- Cover that holds a bearing stack up in its housing.
- Datum: the housing's lower face, heights upward.
- The housing's bore is 55 mm. The last bearing's outer ring starts at +4, with a 0.5 mm shim under it, so the part must reach +3.5.
- Four M3 threads, 7 mm deep, on a 64 mm circle in the housing's face.
- A turning drum's hub, 45 mm in diameter, passes up through the middle to the bearing's inner ring.
- A buffer on that drum sweeps past from 36 mm off the axis outward, between -13 and -1. The drum's floor is at -13.
- Load: 60 N downward. Room air, 300 a year.

Two moving neighbours set the diameters. The hub needs room inside, so the bore is 49 mm, which leaves 2 mm all round. The buffer sweeps past at 36 mm, so the rim ends at 71 mm in diameter, 0.5 mm short of it. That still leaves 1.8 mm of metal outside the 3.4 mm screw holes.

The spigot is 54.9 mm across and 3.5 mm high. It centres the ring in the housing and presses on the shim. The rim is 4 mm thick, so an M3 × 10 screw gets 6 mm of the housing's thread, and its head stays well above the drum's floor.

Four M3 screws carry 60 N with ease, so aluminium 6061 is enough. I turn it from tube, since nearly half of a solid bar would go into the bore, and then drill the four holes.

CAD program (build123d, mm):

```python
"""Retainer. It is built upward from z = 0 at the rim's lower face, 4 mm below the housing's lower face.
The Z_ constants are heights in the whole machine, where the housing's lower face is at 244."""

from math import cos, radians, sin
from build123d import *

CLEARANCE = {3: 3.4, 4: 4.5, 6: 6.6}
EDGE = 0.5
Z_HOUSING = 244
MAIN_BEARING = (35, 55, 10)
Z_MAIN_BEARINGS = (248, 318)
SHIM_T = 0.5
RETAINER_BORE = 49
Z_RETAINER = 240
Z_SHIM = Z_MAIN_BEARINGS[0] - SHIM_T
SLIP_D = MAIN_BEARING[1] - 0.1
RETAINER_OUT, RETAINER_IN = [(71, Z_HOUSING), (SLIP_D, Z_SHIM)], [(RETAINER_BORE, Z_SHIM)]


def polar(radius, angle):
    return radius * cos(radians(angle)), radius * sin(radians(angle))


def bolt_circle(radius, count, start=0):
    return [polar(radius, start + k * 360 / count) for k in range(count)]


RETAINER_SCREWS = bolt_circle(32, 4, 30)


def stepped(steps, base, side=1):
    """Corner points (r, z) of a stepped outside (side 1) or bore (side -1), with its edges chamfered."""
    points = [(steps[0][0] / 2 - side * EDGE, 0), (steps[0][0] / 2, EDGE)]
    for (d, top), (following, _) in zip(steps, steps[1:]):
        a, b, z = d / 2, following / 2, top - base
        edge = EDGE if abs(b - a) > 1 else 0.3
        if abs(b - a) < edge:
            points += [(a, z - EDGE), (b, z + EDGE)]
        elif (b - a) * side > 0:
            points += [(a, z), (b - side * edge, z), (b, z + edge)]
        else:
            points += [(a, z - edge), (a - side * edge, z), (b, z)]
    r, z = steps[-1][0] / 2, steps[-1][1] - base
    return points + [(r, z - EDGE), (r - side * EDGE, z)]


def half_section(points):
    with BuildSketch(Plane.XZ) as section:
        with BuildLine():
            Polyline(*points, close=True)
        make_face()
    return section.sketch


def turned(base, outside, inside):
    return half_section(stepped(outside, base) + stepped(inside, base, -1)[::-1])


def holes(points, d, z0, z1, plane=Plane.XY):
    with Locations(*[plane.location * Pos(x, y, (z0 + z1) / 2) for x, y in points]):
        Cylinder(d / 2, abs(z1 - z0), mode=Mode.SUBTRACT)


with BuildPart() as retainer:
    revolve(turned(Z_RETAINER, RETAINER_OUT, RETAINER_IN))
    holes(RETAINER_SCREWS, CLEARANCE[3], 0, Z_HOUSING - Z_RETAINER)

result = retainer.part
```
